Two pinions in a travelling robot hang on downward-pointing shafts, and each needs a piece under the shaft's end that keeps the pinion and its key from dropping out. One shaft is 32 mm thick, with a keyway in the pinion that reaches 19.3 mm from the axis; the other is 28 mm, with a keyway reaching 17.3 mm and tooth roots 53.7 mm across. In both, pinion and shaft end flush, and an M10 hexagon bolt, 16 mm across flats, enters the shaft's centre; the pinions are pressed on, so the piece carries little more than their weight and vibration, in grease or gear oil, and 800 are needed a year.

One washer can serve both shafts if it is sized for the larger keyway and the smaller pinion. It must reach past 19.3 mm from the axis to hold the key, and stay inside the 53.7 mm root circle to keep clear of the mating teeth. I make it 42 mm across: 21 mm from the axis covers both keyways, and over 5 mm stays free to the roots.

The hole is 11 mm, the normal clearance for M10. The load is small because the press fit does the holding, so 3 mm of S235 is enough, and the bolt's head bears on it directly.

Laser cutting gives outline and hole in one go, with no tool to pay for. The outline is a 42 mm square with 20 mm corners, which is nearly a disc. The short flats that remain do no harm, since the piece needs no balance at this size.

The part in CadQuery (millimetres):

```python
"""Shaft washer."""

import cadquery as cq

CLEAR = {3: 3.4, 4: 4.5, 5: 5.5, 6: 6.6, 8: 9, 10: 11, 12: 13.5, 16: 17.5, 20: 22, 24: 26}  # ISO 273

length, width, corner = 42, 42, 20
thick = 3

shaft_washer = (
    cq.Workplane("XY")
    .box(length, width, thick, centered=(True, True, False))
    .edges("|Z")
    .fillet(corner)
    .faces(">Z")
    .workplane(origin=(0, 0, thick))
    .hole(CLEAR[10])
)

result = shaft_washer
```
